The toggle of a three-pole circuit breaker drives a moulded crossbar through an eye, and this rivet permanently joins the toggle's two lower links across it; it goes in from one side on the bench, once mechanism and crossbar are together. A brass bush 5.0 mm long with a 3.1 mm bore turns in the eye, a link 1.2 mm thick with a 3.1 mm hole lies against each end of it, and beside the eye the crossbar's surface comes within 4.3 mm of the rivet's axis. The joint carries 172 N with the contacts closed and an estimated 545 N for an instant in a fault, indoors from −5 °C, and 100,000 are made a year.

Access from one side decides the form: a ready-made head at one end, and a plain shank to push through links and bush and then upset. Cold heading makes that blank in one piece without waste.

The shank is 3.0 mm across and 7.4 mm long between heads, which is the bush plus two links: 5.0 + 2 x 1.2. Riveting therefore squeezes metal only, and the brittle moulded eye stays free to turn on the bush.

In double shear the fault load gives 545 / (2 x 7.07) = 39 MPa. The rivet does not turn against the links, so it needs no hard surface, and soft C10C upsets cleanly.

The formed head is 5 mm across and the upset one 4.4 mm, each 1 mm high. The larger reaches 2.5 mm from the axis, 1.8 mm short of the crossbar. Zinc plating protects it.

CAD program (FreeCAD, mm):

```python
"""Lower rivet."""

import FreeCAD as App
import Part
from FreeCAD import Vector

LINK_T = 1.2
TENON_D = 3
LOWER_X = 3.1


def round_piece(profile):
    """A piece about z, from (diameter, z) points."""
    points = [(0, profile[0][1]), *profile, (0, profile[-1][1])]
    corners = [Vector(d / 2, 0, z) for d, z in points]
    face = Part.Face(Part.makePolygon(corners + corners[:1]))
    return face.revolve(Vector(0, 0, 0), Vector(0, 0, 1), 360)


def riveted_end(start, staked, head_d=4.4, head=0.8, d=TENON_D):
    """The end of a tenon from the sheet's far face on: its head, or the stock for it."""
    if staked:
        return [(d, start), (head_d, start), (head_d, start + head)]
    return [(d, start + head * (head_d / d) ** 2)]


staked = True

grip = LOWER_X + LINK_T / 2

result = round_piece([(5, -grip - 1), (5, -grip), (TENON_D, -grip), *riveted_end(grip, staked, head=1)])
Part.show(result)
```
